A pool robot's track wheel has an internal ring of 50 teeth (module 2, 20°), and this gear turns it from an axis 35 mm off the wheel's, at 93 rpm with 1.2 N m, or 3 N m stalled; none of the tooth force may reach the motor's shaft. Along its axis, from the inner end of the ring's teeth and positive toward the wheel's web at 12 mm, lie a steel hub from −31.5 to −19 mm (16.6 mm across, six slots 3 mm wide down to 12.2 mm), a plastic bushing from −17 to −0.3 mm with a 22.2 mm bore that narrows inward by 0.6°, an 8 mm spacer from −19 to 3 mm, and a 12 mm washer beyond it. Gritty pool water surrounds it all, and 120,000 are needed a year.

The ring and the 35 mm offset leave 50 − 35 = 15 teeth. Stalled, they push with 3/0.015 = 200 N. On a face 10 mm wide that bends a tooth with 200/(10 × 2 × 0.29) ≈ 34.5 MPa, which acetal bears.

To keep this force off the shaft, the gear has its own journal, 22 mm across and 31 mm long, which runs in the bushing. The journal is hollow and reaches over the steel hub. Six ribs inside enter the hub's slots with about half a millimetre of play all round, so they pass torque and no side load.

Beyond the hub the ribs stand further in, to 10 mm across. That forms a shoulder 0.5 mm from the hub and still clears the spacer. A 2 mm web behind the teeth stops 1 mm short of the washer, so the screw clamps the spacer and the gear floats.

The teeth lie in one mould half and the journal in the other, with slight draft on both.

CAD program (CadQuery, mm):

```python
"""Pinion. Its hollow journal runs in a bushing in the chassis, which takes the teeth's force; ribs inside take the torque from the drive hub, with play all round."""

import math
import cadquery as cq

UP = (0, 0, 1)
DOWN = (0, 0, -1)
DRAFT = 0.6
MODULE = 2
PINION_TEETH = 15
BACKLASH = 0.35
GEAR_X = 160
GEAR_WIDTH = 10
GEAR_WEB = 2
PINION_D = 22
PINION_END = 129
DRIVE_HUB_X = (128.5, 141)
DRIVE_HUB_D = 16.6
SPLINE_ROOT = 12.2
SPLINES = 6
SPLINE_RIB = 2
SPLINE_PLAY = 0.5
SPACER = (3.2, 8, 22)


def polar(radius, angle):
    return (radius * math.cos(math.radians(angle)), radius * math.sin(math.radians(angle)))


def level(z):
    return cq.Workplane("XY", origin=(0, 0, z))


def lean(length, draft=DRAFT):
    return abs(length) * math.tan(math.radians(draft))


def cone(z, way, length, d, draft=DRAFT):
    """A round rod along the axis, which narrows by the draft."""
    return cq.Workplane(obj=cq.Solid.makeCone(d / 2, d / 2 - lean(length, draft), length, cq.Vector(0, 0, z), cq.Vector(*way)))


def gear_outline(plane, teeth, root, tip, thicker):
    """Involute teeth at 20 degrees, the first on +x."""
    pitch = MODULE * teeth / 2
    base = pitch * math.cos(math.radians(20))
    low = max(base, root)

    def involute(r):
        return math.sqrt(max((r / base) ** 2 - 1, 0)) - math.acos(min(base / r, 1))

    def at(r, way, k):
        half = math.degrees((math.pi * MODULE / 2 + thicker) / (2 * pitch) + involute(pitch) - involute(r))
        return polar(r, k * 360 / teeth + way * half)

    middle = (low + tip) / 2
    path = plane.moveTo(*at(low, -1, 0))
    for k in range(teeth):
        path = (
            path.threePointArc(at(middle, -1, k), at(tip, -1, k))
            .lineTo(*at(tip, 1, k))
            .threePointArc(at(middle, 1, k), at(low, 1, k))
        )
        if root < low:
            path = path.lineTo(*at(root, 1, k)).lineTo(*at(root, -1, k + 1))
        if k < teeth - 1:
            path = path.lineTo(*at(low, -1, k + 1))
    return path.close()


def gear(teeth, root, tip, thicker, width, closing):
    """Teeth whose flanks lean by closing."""
    start = gear_outline(level(0), teeth, root, tip, thicker)
    end = gear_outline(start.workplane(offset=width), teeth, root - closing, tip - closing, thicker - 2.5 * closing)
    return end.loft(ruled=True)


def small_gear(teeth):
    """Teeth on a rim, and a web at its foot."""
    pitch = MODULE * teeth / 2
    rim = pitch - 1.25 * MODULE - 2.2
    body = gear(teeth, pitch - 1.25 * MODULE, pitch + 0.95 * MODULE, -BACKLASH / 2, GEAR_WIDTH, 0.11)
    return body.cut(cone(GEAR_WEB, UP, GEAR_WIDTH, 2 * rim, -1))


def splines(z, length, root, wide):
    """Ribs all round, which widen upward by the draft."""
    deep, grow = PINION_D - root / 2, 2 * lean(length)
    rib = (
        cq.Workplane("XY", origin=((PINION_D + root / 2) / 2, 0, z))
        .rect(deep, wide)
        .workplane(offset=length)
        .rect(deep + grow, wide + grow)
        .loft(ruled=True)
    )
    ribs = rib
    for k in range(1, SPLINES):
        ribs = ribs.union(rib.rotate((0, 0, 0), (0, 0, 1), 360 * k / SPLINES))
    return ribs


length, bore = GEAR_X - PINION_END, DRIVE_HUB_D + 2 * SPLINE_PLAY + 0.3
pinion = small_gear(PINION_TEETH).union(cone(0, DOWN, length, PINION_D))
pinion = pinion.cut(
    cone(-length, UP, length, bore).cut(splines(-length, length, SPLINE_ROOT + 2 * SPLINE_PLAY + 0.3, SPLINE_RIB - 0.2))
)

# The pinion floats between the bushing's end and its washer; beyond the hub the ribs stand further in, as a second stop should the bushing's end wear
step = DRIVE_HUB_X[1] + SPLINE_PLAY - GEAR_X
stops = splines(step, 1 - step, SPACER[1] + 2, SPLINE_RIB - 0.2 + 2 * lean(length + step))
pinion = pinion.union(stops.intersect(level(step).circle((bore + 1) / 2).extrude(1 - step)))

pinion = pinion.cut(cone(-length, UP, 3, bore + 1, 45))
pinion = pinion.cut(level(0).circle((SPACER[1] + 1.4) / 2).extrude(GEAR_WEB))

result = pinion
```
